Under a drone's nose, a camera gimbal floats on four rubber balls. Your part is the plate that hangs from the balls and holds the gimbal's top motor. 200 a year, outdoors.

Origin on the yaw axis, nose to −y.

- Balls at x = ±47, y = ±24. Each grips the plate in a groove 2 mm wide and 8 mm in diameter.
- Yaw motor below: 32 mm across, three M2.5 threads on a 16 mm circle, one of them towards −y. Leads up to 2.5 mm thick go down through its hollow shaft.
- A stop post with an M3 thread hangs below at y = −24.
- The motor driver, 36 × 22 × 7 mm, is taped on top, centred at y = 30.

What hangs from the plate weighs 0.5 kg, and a hard landing makes it 15 N. Keep to 60 mm either side of the axis.

The balls' grooves set the thickness at 2 mm, so the question is whether that is strong enough. With 7.5 N on each side at 47 mm, the middle sees 0.35 N m on about 43 mm³, or 8 MPa. Phenolic laminate carries that easily. It weighs half as much as aluminium and insulates under the driver, so I rout the plate from sheet in one pass.

The outline is 110 mm wide and runs from y = −37 to 43, which leaves 4 mm outside each ball's hole and supports the whole driver. The sides are notched in to about x = 41 between the balls, where nothing is fixed. All corners are round, as a router cuts them.

Holes are 8 mm for the balls' necks, 2.9 mm for the motor's three screws and 3.4 mm for the stop post. A 10 mm hole on the axis lets the leads bend into the shaft.

The part in FreeCAD (millimetres):

```python
"""Lower damper plate."""

import math
import FreeCAD as App
import Part
from FreeCAD import Vector

CLEAR = {2: 2.4, 2.5: 2.9, 3: 3.4, 4: 4.5, 5: 5.5, 6: 6.6}  # ISO 273 medium
SIDES = (1, -1)


def polar(r, angle, z=0.0):
    return Vector(r * math.cos(math.radians(angle)), r * math.sin(math.radians(angle)), z)


def circle_of(d, count, z=0.0, start=0.0):
    return [polar(d / 2, start + k * 360 / count, z) for k in range(count)]


def corners(x, y, z=0.0):
    return [Vector(sx * x, sy * y, z) for sy in SIDES for sx in SIDES]


SHOE_Y = (-27, 43)
DAMPER_PLATE_T = 2
BALL_NECK = 8
BALLS = corners(47, 24)
YAW_MOTOR = (32, 25, 16)
WIRE_HOLE = 8
STOP_R = 24


def motor_screws(motor, start=90):
    return circle_of(motor[2], 3, start=start)


def holes(points, d, depth):
    return [Part.makeCylinder(d / 2, depth, p) for p in points]


def outline(points):
    """A polygon face; each point (x, y, r) has a round corner."""
    arcs = []
    for i, (x, y, r) in enumerate(points):
        corner = Vector(x, y, 0)
        before = Vector(*points[i - 1][:2], 0) - corner
        after = Vector(*points[(i + 1) % len(points)][:2], 0) - corner
        before.normalize()
        after.normalize()
        middle = before + after
        middle.normalize()
        angle = before.getAngle(after) / 2
        length = r / math.tan(angle)
        arcs.append((
            corner + before * length,
            corner + middle * (r / math.sin(angle) - r),
            corner + after * length,
        ))
    edges = []
    for i, arc in enumerate(arcs):
        edges.append(Part.LineSegment(arcs[i - 1][2], arc[0]).toShape())
        edges.append(Part.Arc(*arc).toShape())
    return Part.Face(Part.Wire(edges))


def damper_plate(half, *drilled):
    face = outline([*half, *[(-p[0], *p[1:]) for p in reversed(half) if p[0]]])
    plate = face.extrude(Vector(0, 0, DAMPER_PLATE_T))
    for points, d in ((BALLS, BALL_NECK), *drilled):
        plate = plate.cut(holes(points, d, DAMPER_PLATE_T))
    return plate


half = [(0, -39, 150), (55, -31, 7), (55, -14, 4), (36, 0, 8), (55, 14, 4), (55, 32, 7), (20, SHOE_Y[1], 4)]

result = damper_plate(
    half,
    (motor_screws(YAW_MOTOR, -90), CLEAR[2.5]),
    ([Vector(0, 0, 0)], WIRE_HOLE + 2),
    ([Vector(0, -STOP_R, 0)], CLEAR[3]),
)
Part.show(result)
```
